- Three of these a year, in a row, hold down two 10.5 kg batteries in a mobile robot.
- Datum: the tray on which the batteries stand. The cases are 165 mm high.
- Above lies a clamp bar 5 mm thick, with 6.6 mm holes. It presses on the cases through foam 10 mm thick, which should end up squeezed to 7 mm however hard the screws are tightened.
- Below, tray and hull floor are together 4 mm thick, with 6.6 mm holes on the same centres, 214 mm apart.
- The middle one stands between the cases, where the gap is 16 mm at its narrowest. Foam sleeves go round all three.
- If the robot rolls over, the middle one takes more than half the batteries' weight: about 130 N of pull.
- Dry, inside the hull.

The foam must be squeezed by a set amount, so the post acts as a stop: 165 mm of case plus 7 mm of foam makes it 172 mm long. The bar lands on its end, and further tightening can't crush the batteries.

It is 12 mm round bar in 6061, sawn to length. That leaves 2 mm on each side in the narrowest gap, where the soft sleeve gives way. Each end is tapped M6, 15 mm deep. An M6 x 16 screw enters 12 mm through the floor and 11 mm through the bar, so neither bottoms.

Strength isn't the issue. Round the M6 thread about 85 mm² remains, and 130 N gives about 1.5 MPa. Aluminium is light, taps easily and needs no coat in a dry hull.

The model, in CadQuery:

```python
"""Battery post."""

import cadquery as cq

BATTERY = (131, 196, 165)
BATTERY_POST_D = 12
PAD_SQUEEZED = 7
PITCH = {3: 0.5, 4: 0.7, 5: 0.8, 6: 1, 8: 1.25, 12: 1.75}


def level(z, up=1):
    """The face at height z that looks up or down, with the piece's own x."""
    return cq.Plane((0, 0, z), (1, 0, 0), (0, 0, up))


def holes(body, plane, points, d, depth):
    return body.cut(cq.Workplane(plane).pushPoints(points).circle(d / 2).extrude(-depth))


def tapped(body, plane, points, m, depth):
    """Blind threads, drilled three pitches deeper."""
    body = holes(body, plane, points, m, depth)
    return holes(body, plane, points, round(m - PITCH[m], 1), depth + 3 * PITCH[m])


BATTERY_POST_L = BATTERY[2] + PAD_SQUEEZED

post = cq.Workplane("XY").circle(BATTERY_POST_D / 2).extrude(BATTERY_POST_L)
for face in (level(BATTERY_POST_L), level(0, -1)):
    post = tapped(post, face, [(0, 0)], 6, 15)

result = post
```
